Water from plant pots runs over the hatch of a transport robot, above batteries and electronics. Design the seal between hatch and deck.

Measure x from the rear end of the hatch's flat underside, y from its centre line. That underside is 519 x 388 mm. The deck below has two openings, both 368 mm wide with 8 mm corner radii: x = 27 to 232 and x = 262 to 492. Six M6 screws hold the hatch down at x = 12, 247 and 507, y = ±150. Each passes a steel spacer, 12 mm in diameter and 2 mm high, fixed to the hatch. The spacers set the gap and carry the hatch's 400 N load.

The hatch is opened for service, and the seal must come up with it. Air is damp and up to 40 °C. We build 50 robots a year.

The gap is set at 2 mm by the spacers, so the seal needs to be soft and somewhat thicker. I take 3 mm closed-cell EPDM foam: closing the hatch squeezes it by a third, and it soaks up no water.

It is laser cut from sheet in one piece, as joints at the corners would be the first places to leak. The outline follows the hatch, and two windows match the deck's openings. That uses all the land there is: 10 mm along the sides, 27 at the ends and 30 between the openings, so each opening is sealed by itself.

Holes of 12.5 mm clear the spacers by 0.25 mm all round, which keeps foam from creeping under them. At least 5.7 mm of foam remains outside each hole. The gasket is glued to the hatch, so it lifts off with it and leaves the deck clean.

The part in CadQuery (millimetres):

```python
"""Hatch gasket. The rear end of the hatch's flat underside, x = 0 in the brief, is at x = -412 here."""

import cadquery as cq

TUBE = 30
FRAME_REAR = -415
BAY_X = (-165, 95)  # middle and front screws
LOW_CROSS_X = (FRAME_REAR + TUBE / 2, *BAY_X)
FLOOR_SCREW_Y = 150
HATCH_X = (-412, 107)
HATCH_Y = 194
HATCH_LAP = 10
FOAM_T = 3
HATCH_SPACER_D = 12
SIDES = (1, -1)  # left, right
HATCH_SCREWS = [(x, s * FLOOR_SCREW_Y) for x in LOW_CROSS_X for s in SIDES]


def rounded_pad(x0, x1, half_width):
    return (
        cq.Workplane("XY")
        .center((x0 + x1) / 2, 0)
        .rect(x1 - x0, 2 * half_width)
        .extrude(FOAM_T)
        .edges("|Z")
        .fillet(8)
    )


gasket = rounded_pad(*HATCH_X, HATCH_Y)
for a, b in zip(LOW_CROSS_X, LOW_CROSS_X[1:]):
    gasket = gasket.cut(rounded_pad(a + TUBE / 2, b - TUBE / 2, HATCH_Y - HATCH_LAP))

result = (
    gasket.faces(">Z")
    .workplane(origin=(0, 0, FOAM_T))
    .pushPoints(HATCH_SCREWS)
    .hole(HATCH_SPACER_D + 0.5)
)
```
